Design the grip pad for the back edge of a small centrifuge's bottom plate. It helps to keep the machine from sliding when a thumb pushes the front button, which takes up to 6.5 N with the lid shut.

The plate's underside is 5.8 mm above the bench. It has a pocket 0.5 mm deep for the pad, with round ends, 45.9 mm long and 13.9 mm wide. The pad must reach the bench together with the machine's feet.

For the worst load, take the machine's 4.9 N and a 25 N hand on the open lid, all on this pad: 30 N. The bench may be wet from condensation or spilled samples, and it is wiped with 70% ethanol. Temperatures run from 4 to 45 °C. Volume is 30,000 a year, one per machine.

A flat rubber block could ride on a film of water, so the underside is what needs designing here. I cut a ring-shaped groove into it, 2.5 mm deep. That leaves a rim 2 mm wide and a middle rib 3.2 mm wide.

The groove brings the contact down from 575 to 311 mm². While the thumb pushes the button, the pad carries at most the machine's 4.9 N. The pressure is then at most 4.9 / 311 = 0.016 MPa instead of 0.009, which helps the edges to press through the film, and the groove gives the water somewhere to go. Under the worst load of 30 N it is 30 / 311 = 0.10 MPa, which is little for rubber.

The pad can't hold the machine alone. Against 6.5 N the friction coefficient would have to be 6.5 / 4.9 = 1.3, even with all feet and pads gripping, and a wet bench doesn't give that. The user must steady the housing with a hand while pressing the button.

The outline is 45.5 × 13.5 mm, 0.2 mm clear of the pocket all round. The height is 6.3 mm: 5.8 mm to the plate and 0.5 mm into the pocket. The back is plain, so its whole face takes the glue, and the pocket's edge helps to hold it against sideways push.

Nitrile rubber grips and stands water and brief wiping with ethanol. The pad is pressed in a simple mould, parted at the glued back.

The model, in build123d:

```python
"""Rear pad."""

from build123d import *

PLATE_Z = 5.8
POCKET = 0.5
REAR_PAD_RUN = 32
REAR_PAD_W = 13.5
SIDE_PAD_R = 56.5
SIDE_PAD_ARC = 24
SIDE_PAD_W = 11.5


def pad_section(curved, inset):
    """Plan of a ribbed pad; the curved one lies about the product's axis."""
    with BuildSketch() as s:
        if curved:
            with BuildLine(mode=Mode.PRIVATE):
                path = CenterArc((0, 0), SIDE_PAD_R, -SIDE_PAD_ARC / 2, SIDE_PAD_ARC)
            SlotArc(path, SIDE_PAD_W - 2 * inset)
        else:
            SlotCenterToCenter(REAR_PAD_RUN, REAR_PAD_W - 2 * inset)
    return s.sketch


curved = False

with BuildPart() as p:
    with BuildSketch():
        add(pad_section(curved, 0))
    extrude(amount=PLATE_Z + POCKET)
    with BuildSketch():
        add(pad_section(curved, 2))
        add(pad_section(curved, (SIDE_PAD_W if curved else REAR_PAD_W) / 2 - 1.6), mode=Mode.SUBTRACT)
    extrude(amount=2.5, mode=Mode.SUBTRACT)

result = p.part
```
